A robot arm's foot has a steel plate with an 80 × 88 mm opening over its backup cells and seven brake-release switches. This part seals the opening under a 3 mm steel cover of 102 × 100 mm, and lets a finger work the switches without letting dust or oil in. Measured from the opening's centre, seen from outside, the switches lie at x −27, −9 and 9 in two rows at y −15 and −33, with one more at (28, −24). Their tops are 17 mm behind the plate's outer face. The cover has a 14 mm hole over each switch and four M4 screws at (±45.5, ±35). Nothing that leans on the cover may press a key. 500 are needed a year.

Seven separate buttons and a gasket would make eight leak paths, so I mould them as one piece in liquid silicone, which stays soft and springs back. The sheet is 2 mm thick and is squeezed to 1.7 between the cover and the plate. Over the opening nothing backs it, so there the cover pushes it 0.3 mm inward, and the keys with it.

Round each 8 mm key it thins to a web of 0.6 mm, 2.5 mm wide, which bends when the key is pressed. The key's cap is moulded 4.2 mm above the mat's underside, and stands 3.9 mm above the plate once the cover is on. The cover's outer face is then at 4.7, so the caps lie 0.8 mm below it and a flat object cannot press them. The 14 mm holes leave 3 mm round each cap.

Stems reach down 16.4 mm, and the cover's push brings their tips to 16.7 mm, 0.3 mm short of the switches. Stems of 16.7 mm would lose all of that gap to the push and touch the switches, and one moulded a little long would press on a brake release. They taper from 8 to 6 mm, which lets them leave the mould.

The model, in FreeCAD:

```python
"""Key mat. Gasket of the battery cover, with the sealed keys of the brake release; it lies on z = 0, and its stems reach down to the switches."""

import FreeCAD as App
import Part
from FreeCAD import Vector

CLEAR = {3: 3.4, 4: 4.5, 5: 5.5, 6: 6.6, 8: 9, 10: 11, 12: 13.5}


def grid(u, v, across, along):
    return [(u + a * across / 2, v + b * along / 2) for a, b in ((-1, -1), (1, -1), (1, 1), (-1, 1))]


STANDOFF_L = 25
PLATE_T = 5
HATCH_T = 3
BUTTONS, ENABLE_BUTTON = [(18 * (k % 3) - 27, -15 - 18 * (k // 3)) for k in range(6)], (28, -24)
KEYS = [*BUTTONS, ENABLE_BUTTON]
HATCH_COVER = (102, 100)
HATCH_BOLTS = grid(0, 0, 91, 70)


def centred(width, height, thickness, r):
    box = Part.makeBox(width, height, thickness, Vector(-width / 2, -height / 2, 0))
    return box.makeFillet(r, [e for e in box.Edges if e.BoundBox.ZLength > thickness / 2])


MAT_T, MAT_GAP, MAT_WEB = 2, 1.7, 0.6  # free, squeezed, and round each key
KEY_D, KEY_WELL, SWITCH_H = 8, 14, 13
KEY_STEM = PLATE_T + STANDOFF_L - SWITCH_H - (MAT_T - MAT_GAP) - 0.3  # over the opening the cover pushes the keys in by what it squeezes elsewhere
KEY_TOP = MAT_GAP + HATCH_T - 0.5

mat = centred(*HATCH_COVER, MAT_T, 5)
for x, y in HATCH_BOLTS:
    mat = mat.cut(Part.makeCylinder(CLEAR[4] / 2, MAT_T + 2, Vector(x, y, -1)))

keys = []
for x, y in KEYS:
    mat = mat.cut(Part.makeCone(KEY_WELL / 2 - 0.5, KEY_WELL / 2, MAT_T - MAT_WEB, Vector(x, y, MAT_WEB)))
    stem = Part.makeCone(KEY_D / 2 - 1, KEY_D / 2, KEY_STEM, Vector(x, y, -KEY_STEM))
    head = Part.makeCone(KEY_D / 2, KEY_D / 2 - 0.2, KEY_TOP - MAT_WEB, Vector(x, y, MAT_WEB))
    head = head.makeFillet(1, [e for e in head.Edges if e.CenterOfMass.z > KEY_TOP - 0.01])
    keys += [stem, head]

result = mat.multiFuse(keys).removeSplitter()
Part.show(result)
```
